A pipette's USB port and reset hole need a cover that keeps splashes out and can't get lost. It sits in the top cap, in a recess 1.2 deep. Take z 0 at the recess floor, y rearward from the handle's axis, in mm.

The recess is 16.3 × 11.3, centred at y 16.5. Two branches 3.3 wide run back from it at x ±4.6 and end in Ø1.8 holes at y 25.3. The floor is 1.3 thick. Through it go the port, 13 × 7 with 2 mm corners at y 17.3, and the reset hole, Ø1.2 at y 12.2. Keep clear of a screw between the branches, Ø4.2 at y 26.3.

A gloved finger opens it with about 5 N, and it must swing back at least 90° for the plug. Ethanol wipes, indoors, 20,000 a year.

The cover has to seal, hinge and hold itself, so one soft moulding in TPE does all three. The lid is 16 × 11 × 1.2 and lies flush in its recess.

Under it, a ring-shaped plug 13.3 × 7.3 squeezes 0.15 a side into the port. It is hollow with a 1.2 wall, so it yields instead of jamming. A solid Ø1.3 peg, squeezed 0.05 a side, shuts the reset hole.

Two tethers run either side of the screw. Each thins to 0.6 over 2 mm behind the lid, so the bend happens there and the lid stays flat. Their Ø1.8 pegs reach 0.3 past the 1.3 floor, then widen to a Ø2.5 barb that pushes through once and holds. The barbs are soft enough to strip out of the tool without slides.

A tab 8 wide and 3 high at one side gives a gloved finger its grip.

CAD program (OpenSCAD, mm):

```openscad
// Port cover.

$fn = 96;
eps = 0.01;

SIDES = [-1, 1];
CAP_T = 2.5;
// takes a USB-C plug's overmould, 12.35 x 6.5
PORT_Y = 17.3;
PORT_W = 13;
PORT_L = 7;
COVER_Y = 16.5;
COVER_W = 16;
COVER_L = 11;
COVER_T = 1.2;
PLUG_H = 1.2;
TAB_W = 8;
TAB_H = 3;
TETHER_X = 4.6;
TETHER_Y = 25.3;
TETHER_W = 3;
TETHER_T = 0.6;
ANCHOR_D = 1.8;
// under the port cover
RESET_Y = 12.2;
RESET_D = 1.2;

under = COVER_T - CAP_T - 0.3;
r = ANCHOR_D / 2;

module rounded_rect(w, l, radius) {
    offset(r = radius)
        square([w - 2 * radius, l - 2 * radius], center = true);
}

module tethers() {
    difference() {
        linear_extrude(COVER_T)
            for (s = SIDES)
                hull()
                    for (y = [TETHER_Y - 6, TETHER_Y])
                        translate([s * TETHER_X, y])
                            circle(d = TETHER_W);
        // the tethers bend where they are thin
        translate([-COVER_W / 2, COVER_Y + COVER_L / 2 - eps, TETHER_T])
            cube([COVER_W, 2 + eps, COVER_T]);
    }
}

module barbed_peg() {
    rotate_extrude()
        polygon([
            [0, eps], [r, eps], [r, under], [r + 0.35, under],
            [r - 0.3, under - 1.4], [0, under - 1.4]
        ]);
}

module pull_tab(w = 1.4, radius = 0.5, taper = 2) {
    hull()
        for (x = SIDES, y = SIDES)
            translate([x * (w / 2 - radius), y * (TAB_W / 2 - radius), -eps])
                cylinder(h = TAB_H + eps, r1 = radius, r2 = radius - TAB_H * tan(taper));
}

union() {
    translate([0, COVER_Y, 0])
        linear_extrude(COVER_T)
            rounded_rect(COVER_W, COVER_L, 1.8);
    tethers();

    // barbed pegs hold them in the cap
    for (s = SIDES)
        translate([s * TETHER_X, TETHER_Y, 0])
            barbed_peg();

    // a hollow plug for the port and a peg for the reset hole, both squeezed
    translate([0, 0, -PLUG_H])
        linear_extrude(PLUG_H + eps) {
            translate([0, PORT_Y])
                difference() {
                    rounded_rect(PORT_W + 0.3, PORT_L + 0.3, 2.15);
                    rounded_rect(PORT_W - 2.1, PORT_L - 2.1, 0.95);
                }
            translate([0, RESET_Y])
                circle(r = RESET_D / 2 + 0.05);
        }

    // pull tab
    translate([1 - COVER_W / 2, COVER_Y, COVER_T])
        pull_tab();
}
```
